A horizontal beam has to stand across a moving carriage, square to its travel. Design what joins them.

Datum is the middle of the carriage's top, 40 wide and 58 long, plus being rearward and, facing forward, to the right. It has M4 threads at ±12.5 across, -14.5 and +5.5 along, and two 3 mm dowels standing 4 mm up at (-16, -22) and (16, 22).

The beam's section is 40 high and 20 deep, with edges rounded 1 mm. Its flat back faces rearward. Behind two slots there, 10 above and 10 below its mid-height, are M4 threads, at ±10 across; the screws may reach 5.5 mm past the back. Ahead of the beam, a bearing support can hang up to 0.2 mm below its underside. The beam may sit anywhere over the carriage.

It brings about 7 N m sideways and 4 N m forward. We build 300 stages a year, for indoor use.

I mill this from 6061 bar, because squareness is the whole job: the seat under the beam and the upright behind it come from one cut.

The base is 8 mm thick and covers the carriage. The upright, also 8 mm, stands from 16 to 24, leaving a 5 mm heel behind it. On the heel a 5 mm wide rib backs the upright against the forward moment; it runs between the screw columns and tapers to 1 mm at the top.

Only a land 19 mm wide carries the beam, its 20 mm less the rounded edge. Ahead of that the base is 0.3 mm lower, so the hanging support can't lift the beam. The carriage screws' heads sink 4.4 mm, since two of them lie under the beam. The dowel holes are 3.03 mm, a slip fit. Black anodised.

The part in build123d (millimetres):

```python
"""Angle bracket. From the middle of the carriage's top, X runs across, Y up and Z rearward, along the travel.
The beam lies on the base, with its back to the upright."""

from build123d import *

CLEAR = {2.5: 2.9, 3: 3.4, 4: 4.5}
CBORE = {2.5: 5, 3: 6, 4: 8}
CBORE_DEPTH, SLOT_SCREW_SINK = 4.4, 5.2
DOWEL_HOLE_D = 3.03
DOWEL_HOLE_DEPTH = 4.5
WIDTH = 40
PLATE_T = 8
BEAM_H = 20
BEAM_R = 1
SLOT_X = 10
CARRIAGE_L = 58
TOOL_SQUARE, TOOL_SHIFT = 25, -2
BRACKET_SCREWS = [(x, z) for x in (-TOOL_SQUARE / 2, TOOL_SQUARE / 2) for z in (TOOL_SHIFT - TOOL_SQUARE / 2, 5.5)]
BRACKET_DOWELS = [(s * 16, s * 22) for s in (-1, 1)]  # they hold the beam square to the carriage's travel
HEEL, RIB_W, RIB_R, RIB_TOP = 5, 5, 2, 1
UPRIGHT_Z = CARRIAGE_L / 2 - HEEL - PLATE_T
BRACKET_H = PLATE_T + WIDTH
LAND_Z, BASE_RELIEF = UPRIGHT_Z - BEAM_H + BEAM_R, 0.3  # only the beam lies on the base; ahead of it the base clears the bearing support
BRACKET_HOLES = [(i * SLOT_X, PLATE_T + WIDTH / 2 + j * SLOT_X) for i in (-1, 1) for j in (-1, 1)]


def top(y):
    """The plane at height y that faces +Y; plan() gives points on it."""
    return Plane(origin=(0, y, 0), x_dir=(1, 0, 0), z_dir=(0, 1, 0))


def plan(points):
    return [(x, -z) for x, z in points]


back = UPRIGHT_Z + PLATE_T
with BuildPart() as bracket:
    Box(WIDTH, PLATE_T, CARRIAGE_L, align=(Align.CENTER, Align.MIN, Align.CENTER))
    with Locations((0, PLATE_T, LAND_Z)):
        Box(WIDTH, BASE_RELIEF, CARRIAGE_L, align=(Align.CENTER, Align.MAX, Align.MAX), mode=Mode.SUBTRACT)
    with Locations((0, 0, UPRIGHT_Z)):
        Box(WIDTH, BRACKET_H, PLATE_T, align=(Align.CENTER, Align.MIN, Align.MIN))
    with BuildSketch(Plane.ZY):
        Polygon((back, PLATE_T), (back + HEEL, PLATE_T), (back + RIB_TOP, BRACKET_H), (back, BRACKET_H), align=None)
    extrude(amount=RIB_W / 2 + RIB_R, both=True)
    with BuildSketch(Plane.XY.offset(back)):  # the rib's flanks run into the heel with the cutter's radius
        with Locations(*[(s * (WIDTH + RIB_W) / 2, PLATE_T) for s in (-1, 1)]):
            RectangleRounded(WIDTH, BRACKET_H, RIB_R, align=(Align.CENTER, Align.MIN))
    extrude(amount=HEEL, mode=Mode.SUBTRACT)
    with Locations(top(PLATE_T)), Locations(*plan(BRACKET_SCREWS)):
        CounterBoreHole(CLEAR[4] / 2, CBORE[4] / 2, CBORE_DEPTH)
    with Locations(top(0)), Locations(*plan(BRACKET_DOWELS)):
        Hole(DOWEL_HOLE_D / 2, DOWEL_HOLE_DEPTH)
    with Locations((0, 0, back)), Locations(*BRACKET_HOLES):
        CounterBoreHole(CLEAR[4] / 2, CBORE[4] / 2, SLOT_SCREW_SINK)

result = bracket.part
```
